- Cuts through one wire's insulation, grips its copper and leads to a circuit board.
- Datum: the centre of its plated hole on the board's back face; y backward, z up (mm).
- Board: 1.6 thick, hole 1.0. Other contacts' holes fill the board below z -1.2.
- Wire: lies across the blade at z -2.7 and ends centred at about y 8.3. Copper 0.40 to 0.64, up to 1.2 over the insulation. It is pushed in with 37 N and can be replaced 20 times.
- Wire holder: leaves a pocket 2.4 x 0.7 for the blade, as far as y 11.0.
- Housing: a guide passage 2.35 x 0.6 at z -2.7, from y 4.5 to 6.1.
- A moulded support can fill the space between blade and board.
- Next blade: 2.8 aside.
- 0.3 A, indoors.
- Four per jack, 20,000,000 a year.

The wire sits 2.7 mm below the blade's hole, where other contacts' holes fill the board, so the blade has to be cranked. It steps down at 75 degrees with inside radii of 1.2 mm, and is straight again at y 3.8, before the guide passage.

The strip is tinned phosphor bronze, 0.4 mm thick and 2.2 wide. Guided at both ends, the crank would carry 37 x 2.7 / 2 = 50 N·mm, or 850 MPa against 750 MPa proof. It therefore leans on the support.

The slot is 0.32 mm wide, below the thinnest copper and still 0.8 of the strip's thickness, which a punch can stand. A bevelled mouth 1.2 mm wide leads the wire in. The tines taper toward their ends, so that they spring along their length.

They don't stay elastic over thick copper. Each is 0.94 mm wide at its root, 3.3 mm from the wire, and reaches proof stress after 2 x 750 x 3.3² / (3 x 110,000 x 0.94) = 0.05 mm, while copper of 0.64 spreads it by up to 0.16. The slot then stays open at about 0.5 mm: it grips copper of 0.64 again, but not of 0.40. The blade therefore misses free replacement over the whole range.

No tine that fits the passage cures this. To spring by 0.16 mm below proof stress, a tine 0.94 mm wide has to be √(3 x 110,000 x 0.94 x 0.16 / (4 x 750)) = 4.1 mm long, even if it tapers for equal stress all along. It then presses copper of 0.64 with at most 750 x 0.4 x 0.94² / (6 x 4.1) = 11 N, and copper of 0.40, which spreads it a quarter as far, with under 3 N. The present tine presses copper of 0.40 with 110,000 x 0.4 x 0.94³ x 0.04 / (4 x 3.3³) = 10 N. Under 3 N is too little to rely on for cutting the insulation and keeping the joint tight. Beryllium copper of about 1,100 MPa proof would still give less than 5 N, at a much higher price.

The choice is the lead engineer's. If the jack keeps the whole range, its instructions must say that a new wire has to be at least as thick as the thickest that the slot has held. Otherwise it has to be offered for one size of copper only. The first is proposed, since it is a usual rule for such contacts.

Shoulders 1.8 mm wide stop on the board. The pin, 1.1 mm wide over its eye, grips the hole.

The model, in OpenSCAD:

```openscad
// Lower IDC.

$fn = 96;

eps = 0.01;
FAR = 20; // clear of every piece
STRIP_T = 0.4; // of contacts and IDCs
BEND_RATIO = 3; // the inside radius of their offsets, in thicknesses
// only the bulge round the eye is over the hole, by 0.17 across its corners
PIN_W = 1.1;
PIN_L = 2.3;
NECK_W = 0.8;
NOSE_W = 0.5;
EYE_Y = 0.85;
EYE_W = 0.42;
EYE_L = 1.9;
BULGE_L = 2.7;
IDC_W = 2.2;
IDC_END_W = 1.8;
IDC_L = 10.6;
// for 22 to 26 AWG; thick copper spreads the tapered tines for good
SLOT_W = 0.32;
SLOT_Y = 5;
MOUTH_W = 1.2;
MOUTH_L = 1;
CRANK_Y = 0.9;
LOWER_CRANK = [-2.7, 75];

function symmetric(half) = concat(
    half,
    [for (i = [len(half) - 1 : -1 : 0]) [-half[i][0], half[i][1]]]
);

function arc(centre, r, from, to) =
    let (steps = ceil($fn * abs(to - from) / 360))
    [for (i = [0 : steps])
        let (a = from + (to - from) * i / steps)
        centre + r * [cos(a), sin(a)]];

// The centres of the two bends of an offset down in the strip, which begins at y.
function joggle(y, z, rise, angle) =
    let (r = (BEND_RATIO + 0.5) * STRIP_T)
    [
        [y, z - r],
        [y + 2 * r * tan(angle / 2) + abs(rise) / tan(angle), z + rise + r]
    ];

// Strip from start on, with an offset down at y.
module strip(start, y, z, rise, angle) {
    bends = joggle(y, z, rise, angle);
    inside = BEND_RATIO * STRIP_T;
    outside = (BEND_RATIO + 1) * STRIP_T;
    top = concat(
        [[start, z + STRIP_T / 2]],
        arc(bends[0], outside, 90, 90 - angle),
        arc(bends[1], inside, 270 - angle, 270),
        [[FAR, z + rise + STRIP_T / 2]]
    );
    bottom = concat(
        [[FAR, z + rise - STRIP_T / 2]],
        arc(bends[1], outside, 270, 270 - angle),
        arc(bends[0], inside, 90 - angle, 90),
        [[start, z - STRIP_T / 2]]
    );

    rotate([90, 0, 90])
        linear_extrude(height = 2 * IDC_W, center = true)
            polygon(concat(top, bottom));
}

// An ellipse round the middle of the pin's eye.
module ellipse(width, length) {
    translate([0, -EYE_Y])
        scale([width, length])
            circle(d = 1);
}

// Half of an IDC's blade, from its shoulders on the board.
function blade_outline() = [
    [IDC_END_W / 2, 0],
    [IDC_W / 2, CRANK_Y / 2],
    [IDC_W / 2, SLOT_Y],
    [IDC_END_W / 2, IDC_L]
];

// the blade and its eye-of-needle pin
module outline() {
    difference() {
        union() {
            polygon(symmetric(blade_outline()));
            polygon(symmetric([[NECK_W / 2, 0], [NOSE_W / 2, -PIN_L]]));
            ellipse(PIN_W, BULGE_L);
        }
        ellipse(EYE_W, EYE_L);
    }
}

// the slot that grips the copper, and its bevelled mouth that cuts the insulation
module slot() {
    hull()
        for (y = [SLOT_Y, IDC_L])
            translate([0, y])
                circle(d = SLOT_W);
}

module mouth() {
    polygon(symmetric([
        [SLOT_W / 2, IDC_L - MOUTH_L],
        [MOUTH_W / 2, IDC_L],
        [MOUTH_W / 2, IDC_L + eps]
    ]));
}

module make_idc(rise, angle) {
    intersection() {
        strip(-FAR, CRANK_Y, 0, rise, angle);
        linear_extrude(height = 2 * FAR, center = true)
            difference() {
                outline();
                slot();
                mouth();
            }
    }
}

make_idc(LOWER_CRANK[0], LOWER_CRANK[1]);
```
